The nozzle of a tunnel sprayer hangs in a gimbal and is led round a small cone by a crank, and this part links the nozzle's pipe to the crank's ball joint. From the gimbal's centre, the pipe (76 mm outside) runs straight ahead, and the joint's centre lies 260 mm away on a line 30° above the pipe; its outer ring is 35 mm in diameter and 12 mm wide, and must sit square to that line. The crank has a throw of 18 mm and a motor of up to 80 Nm, turns once a second among concrete splashes, and 60 of these parts are needed a year.

At stall the crank pushes with 80 / 0.018 = 4.4 kN, always square to the line from gimbal to ball. A plate standing square to that line takes the force in its own plane, where it is stiffest. The pipe, though, wants a plate square to itself. One strip with a 30° fold gives both.

It is S235, laser-cut and folded, 100 mm wide and 12 mm thick. That thickness equals the ring's width, so the ring sits over its full length. Just above the pipe a push along the upper leg bends the plate to about 35 MPa. A sideways push is harder on it: it acts 31 mm behind the middle of the lower leg and twists it, with 4400 × 31 / (0.31 × 100 × 12²) = 31 MPa of shear. With 5 MPa from the push itself, that counts like 62 MPa of tension, about a quarter of the 235 MPa at which the steel yields.

The lower leg has a 76.15 mm hole, slides over the pipe and is welded, with 12 mm of metal left beside and below the hole. The seat for the ring is honed to 34.96 mm after welding, for a light press fit that the weld's heat can't spoil.

The part in OpenSCAD (millimetres):

```openscad
// Nozzle arm. The origin is the gimbal's centre, x runs ahead along the pipe, and z points up. Its upper leg stands square to the line from the gimbal to the ball.

$fn = 96;

WELD_GAP = 0.15; // on the diameter of a hole that a part is welded into
PIPE_D = 76;
BALL_REACH = 260;
BALL_RISE = 30;
NOZZLE_ARM_T = 12;
NOZZLE_ARM_W = 100;
BALL_SEAT_BORE = 34.96;

function bend_radius(t) = t < 12 ? 1.5 * t : 2 * t;

// A point (x, z) of the frame that leans back with the upper leg.
function lean(x, z) = [
    x * cos(BALL_RISE) - z * sin(BALL_RISE),
    x * sin(BALL_RISE) + z * cos(BALL_RISE)
];

function arc(centre, r, from, to, steps = 8) = [
    for (k = [0 : steps])
        let (a = from + (to - from) * k / steps)
        centre + r * [cos(a), sin(a)]
];

front = BALL_REACH + NOZZLE_ARM_T / 2;
top = lean(front, 34);
top_back = lean(front - NOZZLE_ARM_T, 34);
knee = lean(front, -64);

// The section of the folded sheet, with both arcs of the bend about one centre.
module fold() {
    r = bend_radius(NOZZLE_ARM_T);
    outer = r + NOZZLE_ARM_T;
    centre = knee - outer * [1, tan(BALL_RISE / 2)];
    polygon(concat(
        [[knee[0], -NOZZLE_ARM_W / 2]],
        arc(centre, outer, 0, BALL_RISE),
        [top, top_back],
        arc(centre, r, BALL_RISE, 0),
        [[knee[0] - NOZZLE_ARM_T, -NOZZLE_ARM_W / 2]]
    ));
}

difference() {
    rotate([90, 0, 0])
        linear_extrude(NOZZLE_ARM_W, center = true)
            fold();

    // pipe
    rotate([0, 90, 0])
        cylinder(d = PIPE_D + WELD_GAP, h = 2 * BALL_REACH);

    // ball seat
    rotate([0, -BALL_RISE, 0])
        translate([BALL_REACH, 0, 0])
            rotate([0, 90, 0])
                cylinder(d = BALL_SEAT_BORE, h = 2 * NOZZLE_ARM_T, center = true);
}
```
